Datum: the face where the pinion enters, z into the wheel; mm.
- Job: takes the drive from a servo's second gear and passes 1.5 N·m at stall to the pinion it sits on.
- Driving pinion: 12 teeth, module 0.3, 20°, profile shift +0.55, axis 9.45 away, teeth from z −0.4 to 2.4. Ratio 51:12, tooth force 196 N.
- Its own pinion ends in a hardened stub 2.4 long: 13 teeth of module 0.4, shift +0.35, turned down to 5.2, with hob fillets at the 4.48 root circle. The two must never slip or part.
- An output shaft, 5.1 thick at this height, stands 10.6 from the axis. A fixed bush flange lies at z 2.65.
- Up to 295 rpm, greased, in a sealed case.
- 5,000 are needed a year.

The shaft beside it leaves a radius of 8.05. With 51 teeth shifted inward by 0.55, the tip radius is 7.79 and clears it by 0.27.

The wheel is a flat disc of 16MnCr5, turned, broached, hobbed and case-hardened. It is 2.4 thick, as long as the stub, so the full length is used for the joint.

The broached socket copies the stub's teeth. It is 0.02 tight only on their round tips, which centre the wheel. The flanks fit size on size and carry the torque: 1.5 N·m at 2.5 mm is 600 N, or 46 N on each of 13 teeth. Between them the bore is opened to 4.9, so the socket never touches the hob's fillets at the stub's roots. A countersink at the mouth centres the stub before the teeth meet.

The part in CadQuery (millimetres):

```python
"""Third wheel. Origin: the face away from the pinion. The mouth, which is the brief's datum, lies at z 2.4, and the stub enters it toward -Z."""

import math
import cadquery as cq

LEAD_IN, EDGE = 0.3, 0.15  # chamfer of the stub's seat; how far the teeth reach into the root disc


class Gear:
    def __init__(self, module, teeth, shift, face, cut=0):  # cut: pointed tips are turned back by so much of a module
        self.module, self.teeth, self.shift, self.face, self.cut = module, teeth, shift, face, cut


SECOND_WHEEL = Gear(0.3, 51, -0.55, 1.4)
THIRD_WHEEL = Gear(SECOND_WHEEL.module, SECOND_WHEEL.teeth, SECOND_WHEEL.shift, 2.4, SECOND_WHEEL.cut)
THIRD_PINION = Gear(0.4, 13, 0.35, 4.5)
PRESSURE_ANGLE, THINNING = 20, 0.01  # each tooth is thinned for backlash


class Stub:  # a pinion's teeth, turned down to d, key it in its wheel's broached bore
    def __init__(self, d, bore, length):
        self.d, self.bore, self.length = d, bore, length


THIRD_STUB = Stub(5.2, 4.9, THIRD_WHEEL.face)
MOUTH_PLAY = 0.05  # a wheel's countersink opens beyond the stub
PRESS = 0.02


def tip_d(gear):
    return gear.module * (gear.teeth + 2 + 2 * gear.shift - 2 * gear.cut)


def tooth_point(gear, radius):
    """The point of a tooth's involute flank at that radius; the tooth stands on +X."""
    pressure, pitch_d = math.radians(PRESSURE_ANGLE), gear.module * gear.teeth
    there = math.acos(min(pitch_d / 2 * math.cos(pressure) / radius, 1))
    thickness = gear.module * (math.pi / 2 + 2 * gear.shift * math.tan(pressure)) - THINNING
    angle = thickness / pitch_d + math.tan(pressure) - pressure - math.tan(there) + there
    return radius * math.cos(angle), radius * math.sin(angle)


def gear_body(gear, length):
    root, tip = gear.module * (gear.teeth / 2 + gear.shift - 1.25), tip_d(gear) / 2
    base = gear.module * gear.teeth / 2 * math.cos(math.radians(PRESSURE_ANGLE))
    flank = [tooth_point(gear, base + (tip - base) * share) for share in (0, 0.15, 0.5, 1)]
    other_flank = [(x, -y) for x, y in reversed(flank)]
    x, y = tooth_point(gear, root - EDGE)
    tooth = (
        cq.Workplane("XY")
        .moveTo(x, y)
        .lineTo(*flank[0])
        .spline(flank[1:], includeCurrent=True)
        .threePointArc((tip, 0), other_flank[0])
        .spline(other_flank[1:], includeCurrent=True)
        .lineTo(x, -y)
        .close()
        .extrude(length)
    )
    teeth = (
        cq.Workplane("XY")
        .polarArray(0, 0, 360, gear.teeth)
        .eachpoint(lambda loc: tooth.val().moved(loc))
    )
    return cq.Workplane("XY").circle(root).extrude(length).union(teeth)


def socket_broach(pinion, stub):
    """The broach for a pinion's toothed stub: tight by PRESS on the round tips, which centre it, and size on size on the flanks, which key it."""
    return (
        gear_body(pinion, -stub.length)
        .intersect(cq.Workplane("XY").circle((stub.d - PRESS) / 2).extrude(-stub.length))
        .union(cq.Workplane("XY").circle(stub.bore / 2).extrude(-stub.length))
    )


def stub_socket(pinion, stub):
    """What the broach and its countersink take out of a wheel; the cone centres the stub before the teeth meet. Origin: the mouth."""
    depth = LEAD_IN + MOUTH_PLAY
    countersink = (
        cq.Workplane("XZ")
        .polyline([(0, -depth), (stub.d / 2 - LEAD_IN, -depth), (stub.d / 2 + MOUTH_PLAY, 0), (0, 0)])
        .close()
        .revolve(360, (0, 0, 0), (0, 1, 0))
    )
    return socket_broach(pinion, stub).union(countersink)


wheel = THIRD_WHEEL
pinion = THIRD_PINION
stub = THIRD_STUB

result = gear_body(wheel, wheel.face).cut(stub_socket(pinion, stub).translate((0, 0, wheel.face)))
```
